A child's hand-held remote needs its front half, 150,000 a year, meeting a back half whose outline is 101 mm long, 34 mm wide at the foot, 54 mm at 70.5 mm up and 23.6 mm at the nose, with a lip 1.1 mm high and 0.6 mm thick that stands 0.9 mm inside it. Heights are from the seam and lengths from the foot: a circuit board's top face lies at 2.9 mm, held by two 2.2 mm screws that reach 5 mm above it, 13.2 mm either side of the middle at 47 mm, with a rubber key sheet 1.3 mm thick on it; its keys rise to 11 mm, five in the middle from 41.5 to 83.5 mm, each 8.2 mm long and 14 to 18 mm wide, and a pair 11.6 by 12 mm at 28 mm, 7 mm to each side. An indicator lamp shines out at 93.5 mm and an infrared lamp through the nose just above the seam, and four 2.2 mm screws come from the back, 11 mm to each side at 7 mm and 19.4 mm at 70 mm, meet this half 3 mm below the seam and reach 4.4 mm into it.

This half carries the keys' surround and most of the screws, so everything hangs from its face. I mould it in white ABS with walls of about 1.5 mm, parted at the seam and drawn straight.

The face lies at 10 mm, so the keys stand 1 mm proud. Their openings leave 0.3 mm all round. The field round the keys is sunk by 0.6 mm, which leaves 0.75 mm of wall there. That alone is too thin for the bars between the keys: at 1.7 mm wide and up to 18 mm long, held at both ends, one would yield under 40 MPa x (1.7 x 0.75² / 6) x 8 / 18 = 2.8 N in its middle, and a child with a pencil could snap it. So each bar has a rib beneath it, 1.55 mm wide at its foot, down to 5 mm. At 4.4 mm deep in all, the bar bears 40 MPa x (1.55 x 4.4² / 6) x 4 / 18 = 44 N, almost sixteen times as much, even if the wall at its ends lets them tilt; with ribs that stopped at 7 mm it would bear only 13 N. The ribs run on past the openings, under the face's full wall of 1.35 mm. At 1.6 mm they are twice as thick as the 0.8 mm that such a wall hides, so sink marks will show there; a fine texture on the face makes them less plain. The ribs still clear the rubber sheet by 0.8 mm.

Two bosses end on the board's top face and take its screws. Six thin pegs end at 4.2 mm and hold the rubber sheet down between board and face; without them it could lift beside a pressed key. Four longer bosses reach 3 mm past the seam to meet the back's screws.

A rebate 1.3 mm deep inside the rim takes the back half's lip, with 0.1 mm to spare beside it and 0.2 mm above. A flared round hole serves the indicator, and a notch 4 mm wide in the nose the infrared lamp.

The part in build123d (millimetres):

```python
"""Remote front."""

import math
from build123d import *

DRAFT, PIN_DRAFT = 0.7, 0.55
REMOTE_WALL = 1.5
SMALL_PILOT = 1.75
SMALL_BOSS = 4.4
BOARD_T = 1.0
REMOTE = [(17, 0), (27, 70.5), (11.8, 101)]  # the right half of its outline
REMOTE_FRONT = 10
REMOTE_BOARD_Z = 1.9
KEYS = [(0, 83.5 - 10.5 * k, 14 + k, 8.2) for k in range(5)] + [(x, 28, 11.6, 12) for x in (-7, 7)]  # x, y, width, height
INDICATOR_Y = 93.5
REMOTE_SCREWS = [(x * s, y) for x, y in ((11, 7), (19.4, 70)) for s in (-1, 1)]
REMOTE_BOARD_SCREWS = [(-13.2, 47), (13.2, 47)]


def shape(points):
    """A polygon; a third number rounds that corner."""
    with BuildSketch() as s:
        Polygon(*[p[:2] for p in points], align=None)
        for p in points:
            if len(p) > 2 and p[2]:
                fillet(s.vertices().sort_by_distance((p[0], p[1], 0))[0], p[2])
    return s.sketch


def both_sides(half):
    """The outline whose right half is given."""
    return [*half, *[(-p[0], *p[1:]) for p in half[::-1] if p[0]]]


def oblong(x0, x1, y0, y1, r=0):
    return shape([(x0, y0, r), (x1, y0, r), (x1, y1, r), (x0, y1, r)])


def pad(sketch, z0, z1, on=Plane.XY, draft=DRAFT, mode=Mode.ADD):
    """Extrudes the sketch from z0 to z1, narrowing by the draft."""
    return extrude(on.offset(z0) * sketch, amount=abs(z1 - z0), dir=on.z_dir * math.copysign(1, z1 - z0), taper=draft, mode=mode)


def pocket(sketch, z0, z1, on=Plane.XY, draft=DRAFT):
    return pad(sketch, z0, z1, on, draft, Mode.SUBTRACT)


def turned(profile, on=Plane.XY, mode=Mode.ADD, arc=360):
    """Revolves a profile (r, z) about the plane's z axis."""
    return revolve(on * Plane.XZ.location * shape(profile), Axis(on.origin, on.z_dir), arc, mode=mode)


def posts(d, z0, z1, spots=((0, 0),), on=Plane.XY, draft=DRAFT, mode=Mode.ADD):
    """Round posts, d across at z0, narrowing by the draft toward z1."""
    h = abs(z1 - z0)
    planes = [Plane(on.from_local_coords((x, y, z0)), on.x_dir, on.z_dir * math.copysign(1, z1 - z0)) for x, y in spots]
    add([Solid.make_cone(d / 2, d / 2 - h * math.tan(math.radians(draft)), h, p) if draft else Solid.make_cylinder(d / 2, h, p) for p in planes], mode=mode)


def holes(d, z0, z1, spots=((0, 0),), on=Plane.XY, draft=0):
    posts(d, z0, z1, spots, on, draft, Mode.SUBTRACT)


def pilots(d, z0, z1, spots=((0, 0),), on=Plane.XY):
    """Cored holes for thread-forming screws, which enter at z0."""
    holes(d + 0.06, z0, z1, spots, on, PIN_DRAFT)


REMOTE_MEET = -3
MAT_T = 1.3
MAT_Z = REMOTE_BOARD_Z + BOARD_T
BAR_RIB_T, BAR_RIB_Z = 1.55, 5  # the ribs under the bars between the keys: their width and height at the foot


def remote_outline(inset):
    return [(x - inset * k, y + inset * j) for (x, y), (k, j) in zip(REMOTE, ((0.87, 1), (1.04, -0.18), (0.62, -1)))]


def faceted(points):
    return ConvexPolyhedron([(x * s, y, z) for x, y, z in points for s in (-1, 1)], mode=Mode.PRIVATE)


def remote_body(wall, way, shoulder, crown):
    """One half of the remote, or its room: upright to the shoulder, then in facets to the crown's points."""
    middle = REMOTE[1][1] * 0.7
    return faceted([
        *[(x, y, 0) for x, y in remote_outline(wall)],
        *[(x, y, way * (shoulder - 0.45 * wall)) for x, y in remote_outline(wall + 0.1)],
        *[(x - 0.4 * wall, y + math.copysign(0.55 * wall, middle - y), way * (z - 0.9 * wall)) for x, y, z in crown],
    ])


FRONT_CROWN = [(7, 98, REMOTE_FRONT), (14.6, 20.5, REMOTE_FRONT), (13.8, 5, REMOTE_FRONT - 2)]


def key_outlines(grow):
    return Sketch([f for x, y, w, h in KEYS for f in oblong(x - w / 2 - grow, x + w / 2 + grow, y - h / 2 - grow, y + h / 2 + grow, (2 if h < 10 else 3.2) + grow).faces()])


with BuildPart() as room:
    add(remote_body(REMOTE_WALL, 1, 3.4, FRONT_CROWN))
    posts(SMALL_BOSS, MAT_Z, REMOTE_FRONT, REMOTE_BOARD_SCREWS, draft=-DRAFT, mode=Mode.SUBTRACT)
    posts(2, MAT_Z + MAT_T, REMOTE_FRONT, [(s * x, y) for x, y in ((8.4, 78.3), (10, 57.3), (11.6, 36)) for s in (-1, 1)], draft=-1, mode=Mode.SUBTRACT)  # hold the mat down
    for _, y, w, _ in KEYS[:5]:  # a rib under the bar below each middle key
        pocket(oblong(-w / 2 - 4, w / 2 + 4, y - 5.25 - BAR_RIB_T / 2, y - 5.25 + BAR_RIB_T / 2), BAR_RIB_Z, REMOTE_FRONT, draft=-DRAFT)
    pocket(oblong(-BAR_RIB_T / 2, BAR_RIB_T / 2, 18, 36), BAR_RIB_Z, REMOTE_FRONT, draft=-DRAFT)  # and one between the pair
    posts(SMALL_BOSS, 0, REMOTE_FRONT, REMOTE_SCREWS, draft=-DRAFT, mode=Mode.SUBTRACT)
with BuildPart() as p:
    add(remote_body(0, 1, 3.4, FRONT_CROWN))
    add(room.part, mode=Mode.SUBTRACT)
    pocket(shape(both_sides(remote_outline(0.8))), 0, 1.3, draft=0)  # rebate for the back's lip
    posts(SMALL_BOSS, 1.3, REMOTE_MEET, REMOTE_SCREWS)
    pilots(SMALL_PILOT, REMOTE_MEET, 2.6, REMOTE_SCREWS)
    pilots(SMALL_PILOT, MAT_Z, MAT_Z + 5.6, REMOTE_BOARD_SCREWS)
    pocket(shape(both_sides([(12.9, 21.2, 2), (14, 31, 2), (10.4, 37, 2), (7.7, 88.6, 2)])), REMOTE_FRONT, REMOTE_FRONT - 0.6, draft=0)  # the keys' field
    pocket(key_outlines(0.3), REMOTE_FRONT, 7, draft=0)
    turned([(0, 7), (1.4, 7), (1.4, REMOTE_FRONT - 0.6), (2, REMOTE_FRONT), (0, REMOTE_FRONT)], Plane((0, INDICATOR_Y, 0)), Mode.SUBTRACT)
    pocket(oblong(-2, 2, 97, 102), 0, 3.4)  # the emitter's window

result = p.part
```
